- Catches spilled drinks and infusions in the cargo space of a hospital robot, before they reach the battery below. At least 2 litres on a level floor.
- It lies loose on a flat aluminium floor. Staff lift it out by hand and wash it hot.
- Walls around it, from the centre line and mid-length: sides at x ±220 from 199 behind to 200 ahead, then opening outward by 4° each; back at 199 behind; front an arc of R840 that reaches 340 ahead, and is only 11 mm high in the middle, rising toward the sides. At 14 mm above the floor it bends forward from about x ±160, and lies at R847 beyond x ±205; the side walls end 8 mm short of it there.
- These walls are thin stainless sheet and plastic, and may be a few tenths out.
- Crates of 400 x 300 mm, up to 35 kg, are pushed in over its front edge.
- Chlorine solution and ultraviolet light every day.
- 300 a year.

A rigid tray would leave a gap at walls that are a few tenths out, and liquid would run past it. Silicone gives way, stands hot washing, chlorine and ultraviolet light, and bends out through the doorway. It is pressed in a two-part mould that parts at the rim.

The outline follows the walls. The sides lean out by 4.5 mm over their 14 mm height, which frees the tray from the mould. At the rim it is drawn 2 mm larger than the space all round, and the walls bend it back; the foot stays 2.5 mm clear of them. In the middle of the front the rim reaches over the wall's edge. Toward the front corners the outline follows the wall forward, at the rim from R842 to R849. The foot there stands up to 8 mm past the edge of the aluminium floor; a crate rests on the floor behind.

With a lap of only 0.3 mm, liquid that runs down the walls could pass the rim. Walls a few tenths out use up 0.3 mm. On a width of 440 mm, a spread of 0.3% in moulding takes another 0.7 mm from each side, and cooling by 10 °C takes 0.6 mm: 1.6 mm together, so 0.4 mm of the lap is left. On the length of 539 mm it is 1.8 mm, and 0.2 mm is left. The middle of the front wall is the weak spot: it ends 3 mm below the rim, where the leaning side of the tray laps it by only 1.0 mm. When all the spreads add up, it stands open there by 0.8 mm, and liquid that runs down the doors can pass. A front drawn as a single arc of R842 would stay open by 5 mm toward its corners. The walls meet in square corners at the rear. Rounded to R7.3, with a lap of 0.3 mm, the rim would leave these open by about 2.5 mm; with the lap of 2 mm, R3 would still open by 0.8 mm when all the spreads add up. So the corners are R1 at the rim, which then just closes them.

The designer of the side walls is asked to lengthen them by 8 mm to meet the front wall, up to 25 mm above the floor; higher up there is no room. Left and right walls, now one part turned over, then differ. Without this the rim has nothing to press on over these 8 mm, and liquid can pass there.

Floor and sides are 2 mm thick. Inside, about 0.229 m² by 12 mm deep is 2.7 litres to the brim, or 2.5 with 1 mm to spare. A flat-bottomed crate standing in the tray takes up 1.3 of these, so the 2 litres hold only without one. A higher rim would hold more on a slope, but every crate has to pass over it.

CAD program (FreeCAD, mm):

```python
"""Spill tray. It holds 2.5 litres and lifts out to be washed; its rim is drawn 2 mm past the walls all round."""

import math
import FreeCAD as App
import Part
from FreeCAD import Vector

WIDTH, LENGTH = 560, 700
FRONT_R = 850
WALL = 3  # thickness of the plastic front wall
REBATE = 7  # the middle of that wall lies so much further in than its ends
BEND_YS = (-333, -318)  # at the rim's height it passes from one to the other along a line through these, at x = 0 and x = WIDTH / 2
CARGO_W, FRAME_Y = 440, 200
LINER_T = 1
LINER_FLARE = 4
SPILL_T, SPILL_H, SPILL_LEAN, SPILL_LAP = 2, 14, 4.5, 2


def tan(degrees):
    return math.tan(math.radians(degrees))


CARGO_BACK = FRAME_Y - LINER_T
FRONT_CENTRE = Vector(0, FRONT_R - LENGTH / 2, 0)


def front_point(radius, slope, y):
    """Where the line that rises by slope from (0, y) meets the front arc of this radius, on the right."""
    d = y - FRONT_CENTRE.y
    x = (-slope * d + math.sqrt(radius**2 * (1 + slope**2) - d**2)) / (1 + slope**2)
    return Vector(x, y + slope * x, 0)


def cargo_plan(inset):
    """The room between the walls from above, at the rim's height, drawn in all round."""
    half, back = CARGO_W / 2 - inset, CARGO_BACK - inset
    middle, end = (y + inset for y in BEND_YS)
    slope = (end - middle) / (WIDTH / 2)
    r = SPILL_LAP + 1 + inset  # R1 at the rim

    outer_r = FRONT_R - WALL - inset  # the front wall toward its corners
    inner_r = outer_r - REBATE  # and in the middle
    bend_in = front_point(inner_r, slope, middle)
    bend_out = front_point(outer_r, slope, middle)

    # front corner, between the front wall and the flared side
    flare = math.radians(LINER_FLARE)
    side_normal = Vector(math.cos(flare), math.sin(flare), 0)
    centre = front_point(outer_r - r, -1 / tan(LINER_FLARE), -FRAME_Y + (half - r / math.cos(flare)) / tan(LINER_FLARE))
    front_normal = (centre - FRONT_CENTRE).normalize()
    corner_front = centre + front_normal * r
    corner_mid = centre + (front_normal + side_normal).normalize() * r
    corner_side = centre + side_normal * r
    wall_mid = FRONT_CENTRE + (bend_out + corner_front - FRONT_CENTRE * 2).normalize() * outer_r

    # rear corner
    rear_side = Vector(half, back - r, 0)
    rear_mid = Vector(half - r + r * math.sqrt(0.5), back - r + r * math.sqrt(0.5), 0)
    rear_end = Vector(half - r, back, 0)

    # two points make a line, three an arc
    frame = Vector(half, -FRAME_Y, 0)
    right = [
        (bend_in, bend_out),
        (bend_out, wall_mid, corner_front),
        (corner_front, corner_mid, corner_side),
        (corner_side, frame),
        (frame, rear_side),
        (rear_side, rear_mid, rear_end),
    ]
    left = [tuple(Vector(-p.x, p.y, 0) for p in reversed(points)) for points in reversed(right)]
    front = (left[-1][-1], Vector(0, FRONT_CENTRE.y - inner_r, 0), bend_in)
    rear = (rear_end, left[0][0])
    return Part.Wire([
        (Part.Arc(*points) if len(points) == 3 else Part.LineSegment(*points)).toShape()
        for points in [front, *right, rear, *left]
    ])


def spill_body(depth):
    sections = [
        cargo_plan(depth + inset - SPILL_LAP).translated(Vector(0, 0, z))
        for z, inset in ((depth, SPILL_LEAN * (1 - depth / SPILL_H)), (SPILL_H, 0))
    ]
    return Part.makeLoft(sections, True, True)


tray = spill_body(0).cut(spill_body(SPILL_T))

result = tray
Part.show(result)
```
